A sliding pin holds the feet of two links until an air cylinder draws it back 25 mm. Along its axis, from the inner face of the first guide block, the guides are at 0 to 12 and 78 to 90 mm with 10.2 mm bores, the feet hang between 90 and 106 with 10.4 mm bores, and a keeper plate with an 11.5 mm hole is at 106 to 109; a carrier at 68 to 78, bored 10.1, grips the pin. Drawn, it must free the feet and stay behind an end plane at -31, since a second latch works back to back with this one; a foot may hang 3 mm off line as the pin returns, and each pulls with up to 120 N. Two pins are made a year, for indoor use.

The bores call for a 10 mm pin, and drawn bar of that size needs no turning on its length. I take 303 stainless, which machines easily and slides without rusting.

Shut, the full diameter should reach through the keeper, to 109 mm. Beyond that a 5 mm nose tapers to 4 mm. Its tip has a 2 mm radius and the foot's bore 5.2, so it still enters a foot that hangs 3 mm off.

The tail lies at -4, which makes 118 mm in all. Drawn by 25, the tip is at 89, 1 mm inside the second guide, and the tail at -29, 2 mm short of the end plane.

The keeper's hole is too wide for the pin to rest in under load, so the pin overhangs the second guide. If both feet pull at once, their 240 N in the middle of the 16 mm gap, 8 mm from that guide, bends the pin with 1.92 N m, or 20 MPa. The tail has a 0.8 mm chamfer for threading it through the guides.

The part in CadQuery (millimetres):

```python
"""Latch pin. It lies along z, which starts at the end plane: the first guide block's inner face is at z = 31."""

import cadquery as cq

WALL = 3
LINK_T = 6
STATIONS = (-31, 227)
LATCH_X = sum(STATIONS) / 2
LATCH_STROKE = 25
FEET_AT, FEET_ROOM = STATIONS[1] - LATCH_X, 2 * LINK_T + 4  # two feet lie between the outer block and the keeper
KEEPER_AT = FEET_AT + FEET_ROOM / 2
PIN_D, PIN_TIP, PIN_NOSE = 10, 4, 5  # the nose finds a foot that lies 3 off
PIN_FROM, PIN_TO = LATCH_STROKE + 2, KEEPER_AT + WALL + PIN_NOSE  # shut, its nose is through the keeper; drawn, 1 inside the outer block


pin = (
    cq.Workplane("XZ")
    .polyline([
        (0, PIN_FROM),
        (PIN_D / 2, PIN_FROM),
        (PIN_D / 2, PIN_TO - PIN_NOSE),
        (PIN_TIP / 2, PIN_TO),
        (0, PIN_TO),
    ])
    .close()
    .revolve(360, (0, 0), (0, 1))
    .faces("<Z")
    .edges()
    .chamfer(0.8)
)

result = pin
```
